Two jobs for one conductor in a breaker pole: bring 16 A in from the incoming terminal, and carry the foot of the overload bimetal so that its position can be set.

Datum is the pole's side view, X from the middle (the terminal is at negative X), Y from the back. The terminal slot in the case is 6.2 mm wide and 1.3 mm high, centred on Y 28, X -37 to -25. There the wire is clamped from below and an M5 screw presses from above at X -31.5, with 2,000 N.

The bimetal is 6 mm wide. Its foot is joined to a flat face at X -23.0, from Y 10 to 16. At Y 5.3 an M2.5 set screw, coming from the terminal side with its tip at X -24.2, pushes towards +X during calibration and then stays put. The case floor is at Y 1.4. We make two million poles a year.

An L of flat copper serves both jobs: one leg is the terminal, the other a springy support for the bimetal. It is stamped from 1.2 mm ETP copper, 6 mm wide, with a single bend of 1 mm inside radius. The 7.2 mm2 section carries 16 A at 2.2 A/mm2.

The level leg is held in the case slot, where screw and wire squeeze it from both sides. The other leg hangs down at X -23.6 to Y 4. One face then lies at X -23.0 for the bimetal, and the other at -24.2, where the set screw meets it.

The screw acts near the free end, about 21 mm below the bend. There the strip gives roughly 3EI/L³ = 32 N/mm, so each 0.1 mm of adjustment takes about 3 N, light work for an M2.5 thread. Soft copper takes a set if it is pushed far, so calibration should approach its final position from one side only.

CAD program (CadQuery, mm):

```python
"""Supply strap."""

import cadquery as cq

STRAP_T, STRAP_W, STRAP_Y = 1.2, 6, 28
SUPPLY_STRAP, STRAP_R = [(-36.9, STRAP_Y), (-23.6, STRAP_Y), (-23.6, 4)], 1
line = SUPPLY_STRAP
t = STRAP_T
width = STRAP_W
r = STRAP_R

start, corner, end = line
outer = (corner[0] + t / 2, corner[1] + t / 2)
inner = (corner[0] - t / 2, corner[1] - t / 2)

bent = (
    cq.Workplane("XY")
    .polyline(
        [
            (start[0], outer[1]),
            outer,
            (outer[0], end[1]),
            (inner[0], end[1]),
            inner,
            (start[0], inner[1]),
        ]
    )
    .close()
    .extrude(width / 2, both=True)
    .edges("|Z")
    .edges(cq.selectors.NearestToPointSelector((*outer, 0)))
    .fillet(r + t)
    .edges("|Z")
    .edges(cq.selectors.NearestToPointSelector((*inner, 0)))
    .fillet(r)
)

result = bent
```
